A hydraulic power pack hangs on a steel wall inside a driverless truck, on four rubber mounts that keep its hum out of the body. The bracket between pack and mounts is yours.

Datum is the plane of the mounts' front faces, with the centre between them. Their M6 studs stand 10 mm out at 76 to either side and 45 above and below. The pack's back face must be 38 in front of this plane, or its outlet misses the hose. It has two M10 threads, 20 deep, on the centre line, 25 above and below. The pack's body is 116 wide. It weighs about 17 kg with oil, and its centre of mass is 64 in front of its back face. Allow twice its weight for floor joints.

A fitter has to take the pack off from the front with a spanner. There may be some oil mist. We build 150 a year.

The pack needs a stand-off of 38 mm and feet wider than itself, which is a hat section: one strip of 4 mm S235, laser-cut, folded four times and zinc plated.

The crown takes the pack on two 11 mm holes. Their screws go in from behind before the pack is hung, and the hollow of the hat gives their heads room. The feet reach 92 to either side, with 6.6 mm holes at 76. That is 18 mm outside the pack's body, so the four nuts can be reached from the front.

The bracket is 124 tall, to take in both rows of mounts. At twice its weight the pack pulls 330 N at 64 + 38 = 102 mm from the feet. Shared by two upper mounts, 90 above the lower ones, that is 330 x 102 / 90 / 2 = 190 N each.

CAD program (FreeCAD, mm):

```python
"""Pack bracket. A hat section on four rubber mounts; its origin is between its feet."""

import math

import FreeCAD as App
import Part
from FreeCAD import Vector

Z = Vector(0, 0, 1)
CLEAR = {3: 3.4, 4: 4.5, 5: 5.5, 6: 6.6, 8: 9, 10: 11, 12: 13.5, 16: 17.5}  # ISO 273, medium
BRACKET = 4
PACK_HAT = 38
PACK_SCREWS = (-25, 25)
PACK_MOUNTS = [(x, z) for x in (-76, 76) for z in (-45, 45)]


def both_sides(points):
    """A right-hand run of points, and its mirror image back again."""
    return [*points, *((-x, y) for x, y in reversed(points))]


def folded(points, sheet, bend):
    """The section of a folded sheet that lies to the left of a line through the points; bend is the inside radius."""
    line = [Vector(x, y, 0) for x, y in points]
    ways = [(b - a).normalize() for a, b in zip(line, line[1:])]
    left = [Z.cross(w) for w in ways]
    other = [p + (a + b) * (sheet / (1 + a.dot(b))) for p, a, b in zip(line, [left[0], *left], [*left, left[-1]])]
    turns = [a.cross(b).z > 0 for a, b in zip(ways, ways[1:])]
    line_radii = [0, *(bend + sheet if t else bend for t in turns), 0]
    other_radii = [0, *(bend if t else bend + sheet for t in turns), 0]
    corners = [*line, *reversed(other)]
    radii = [*line_radii, *reversed(other_radii)]

    runs = []
    for k, (corner, radius) in enumerate(zip(corners, radii)):
        if radius == 0:
            runs.append([corner])
            continue
        back = (corners[k - 1] - corner).normalize()
        ahead = (corners[(k + 1) % len(corners)] - corner).normalize()
        half = back.getAngle(ahead) / 2
        setback = radius / math.tan(half)
        middle = corner + (back + ahead).normalize() * (radius / math.sin(half) - radius)
        runs.append([corner + back * setback, middle, corner + ahead * setback])

    edges = []
    for run, following in zip(runs, [*runs[1:], runs[0]]):
        if len(run) == 3:
            edges.append(Part.Arc(*run).toShape())
        edges.append(Part.LineSegment(run[-1], following[0]).toShape())
    return Part.Face(Part.Wire(edges))


def bore(d, start, end, at=(0, 0)):
    """A cylinder along -Y, from depth start to depth end, at an (x, z) place."""
    x, z = at
    return Part.makeCylinder(d / 2, end - start, Vector(x, -start, z), Vector(0, -1, 0))


section = folded(both_sides([(92, 0), (46, 0), (46, BRACKET - PACK_HAT)]), BRACKET, BRACKET)
bracket = section.translated(Vector(0, 0, -62)).extrude(Vector(0, 0, 2 * 62))
for place in PACK_MOUNTS:
    bracket = bracket.cut(bore(CLEAR[6], 0, BRACKET, place))
for z in PACK_SCREWS:
    bracket = bracket.cut(bore(CLEAR[10], 0, PACK_HAT, (0, z)))

result = bracket
Part.show(result)
```
